- A glowing white line on the front left of a patrol robot, lit from behind by an LED board.
- Coordinates in mm: x forward, y left of centre, z above ground.
- It continues the body's outer surface, which passes about (368, 50, 243), (355, 140, 250) and (342, 169, 268).
- Behind it is a tinted window, bonded to it, whose face lies 3.1 under that surface. The light comes through a slot in the window, 64 × 6, centred at y 96, z 243.
- Below it is a body panel whose upper edge runs through y, z = 0, 234; 100, 236; 146, 243; 184, 272.
- The side panel begins at x 338.
- Sun, rain and washing; no load beyond that.
- 100 a year.

The line has to spread the light of single LEDs and follow a surface that curves round the robot's corner. Flat acrylic would have to be formed for that. At 100 a year I print it in translucent resin, which gives the curve directly and diffuses the light in its own thickness. Bare, the resin would yellow and turn brittle in the sun, so I have its face and edges sprayed with a clear UV-blocking lacquer. The back stays bare for the glue.

It is 3 mm thick, so its face is flush with the body and 0.1 mm is left behind it for glue. The lower edge follows the panel below with a gap of roughly half a millimetre.

Over the lamp slot the band is about 13 mm tall. The slot is only 6 mm, which leaves a bonding border round the light, as long as the slot climbs with the band. A level slot would reach up to 0.4 mm below the band from about y 122 to 127, into the gap over the panel, and rain and washing water could run in to the LED board. The band can't grow downwards there, because the panel is in the way. So I ask the window's designer to tilt the slot by 5° about its centre, outer end up, which leaves a border of at least 1.6 mm all round. The line must not be bonded over a level slot. From y 50 the band runs outwards and climbs with the panel's edge to z 272, where it ends 1 mm short of the side panel. The bond to the window carries it over all its back but the slot, so it needs no screws or clips.

The model, in CadQuery:

```python
"""Left light line, printed in translucent resin; face and edges get a clear UV-blocking lacquer."""

from math import cos, radians, tan
import cadquery as cq

WALL = 3
SEAM = 1
HALF_WIDTH, WIDEST_X, SIDE_BOW = 258, -50, 5200
BELT_Z, BELT_PEAK_X, BELT_BOW = 243, -70, 5500
UPPER_LEAN, LOWER_LEAN, SILL_TUCK = 12, 7.5, 17
KNEE_Z = 109
SKIN_FOOT = 70
SKIN_TOP = 470
SILL_RING = (-334, -324, 182, -314, 303, 342, 158, 356)
KNEE_RING = (-349, -341, 199, -330, 306, 347, 168, 363)
BELT_RING = (-366, -357, 212, -340, 308, 358, 168, 375)
TOP_RING = (-312, -304, 166, -293, 307, 335, 128, 348)
TAIL_CREASE_Z, NOSE_CREASE_Z = (211, 215), (172, 160)
NOSE_ROUND = 18
NOSE_SEAM_X = 338
LIGHT_LINE = [(50, 235.5), (100, 236.5), (146, 243.7), (174, 265), (174, 272), (158, 272), (140, 254), (112, 250), (68, 249)]


def tand(angle):
    return tan(radians(angle))


def along_x(points, start, end):
    return cq.Workplane("YZ", origin=(start, 0, 0)).polyline(points).close().extrude(end - start)


def inset_polygon(points, by):
    """The corners of an anticlockwise polygon, moved in level so that each edge shifts by that much."""
    moved = []
    for a, b, c in zip([points[-1], *points], points, [*points[1:], points[0]]):
        n, m = (cq.Vector(p.y - q.y, q.x - p.x, 0).normalized() for p, q in ((a, b), (b, c)))
        moved.append(b + (n + m) * (by / (1 + n.dot(m))))
    return moved


def belt_z(x):
    return BELT_Z - (x - BELT_PEAK_X) ** 2 / BELT_BOW


def side_y(x, z):
    rise = z - belt_z(x)
    return HALF_WIDTH - (x - WIDEST_X) ** 2 / SIDE_BOW - abs(rise) * tand(UPPER_LEAN if rise > 0 else LOWER_LEAN)


def ring_corners(ring, z=None, tuck=0):
    """The control points of one ring, anticlockwise from the nose; without z it follows the belt line."""
    tail_x, tail_corner_x, tail_y, rear_x, front_x, nose_corner_x, nose_y, nose_x = ring
    front, middle, rear = (cq.Vector(x, side_y(x, z or belt_z(x)) - tuck, z or belt_z(x)) for x in (front_x, (front_x + rear_x) / 2, rear_x))
    left = [
        cq.Vector(nose_corner_x, nose_y, z or NOSE_CREASE_Z[0]),
        front,
        middle * 2 - (front + rear) * 0.5,
        rear,
        cq.Vector(tail_corner_x, tail_y, z or TAIL_CREASE_Z[1]),
    ]
    nose = cq.Vector(nose_x, 0, z or NOSE_CREASE_Z[1]) * 2 - cq.Vector(left[0].x, 0, left[0].z)
    tail = cq.Vector(tail_x, 0, z or TAIL_CREASE_Z[0]) * 2 - cq.Vector(left[-1].x, 0, left[-1].z)
    return [nose, *left, tail, *[cq.Vector(p.x, -p.y, p.z) for p in reversed(left)]]


def ring_wire(corners, inset, lean=UPPER_LEAN, lift=0):
    """One ring, moved in; its sides move further than its ends, because they lean."""
    ends, sides = inset_polygon(corners, inset), inset_polygon(corners, inset / cos(radians(lean)))
    p = [sides[k] + cq.Vector(0, 0, lift) if k in (2, 3, 9, 10) else ends[k] for k in range(12)]
    a, b, c, d = (p[k] + (p[j] - p[k]).normalized() * NOSE_ROUND for k, j in ((1, 0), (1, 2), (11, 10), (11, 0)))
    runs = [(d, p[0], a), (a, p[1], b), (b, p[2]), p[2:5], p[4:6], p[5:8], p[7:9], p[8:11], (p[10], c), (c, p[11], d)]
    return cq.Wire.assembleEdges([cq.Edge.makeBezier(list(run)) for run in runs])


def skin_rings():
    return [ring_corners(SILL_RING, SKIN_FOOT, SILL_TUCK), ring_corners(KNEE_RING, KNEE_Z), ring_corners(BELT_RING), ring_corners(TOP_RING, SKIN_TOP)]


def skin(inset=0):
    """The body's outer form, or the form that lies so far inside it."""
    sill, knee, belt, top = skin_rings()
    return cq.Solid.makeLoft([ring_wire(sill, inset, 24), ring_wire(knee, inset, 0, inset / 6), ring_wire(belt, inset), ring_wire(top, inset)], True)


side = 1

lens = (
    cq.Workplane(obj=skin())
    .intersect(along_x([(side * y, z) for y, z in LIGHT_LINE], NOSE_SEAM_X + SEAM, 400))
    .cut(cq.Workplane(obj=skin(WALL)))
)

result = lens
```
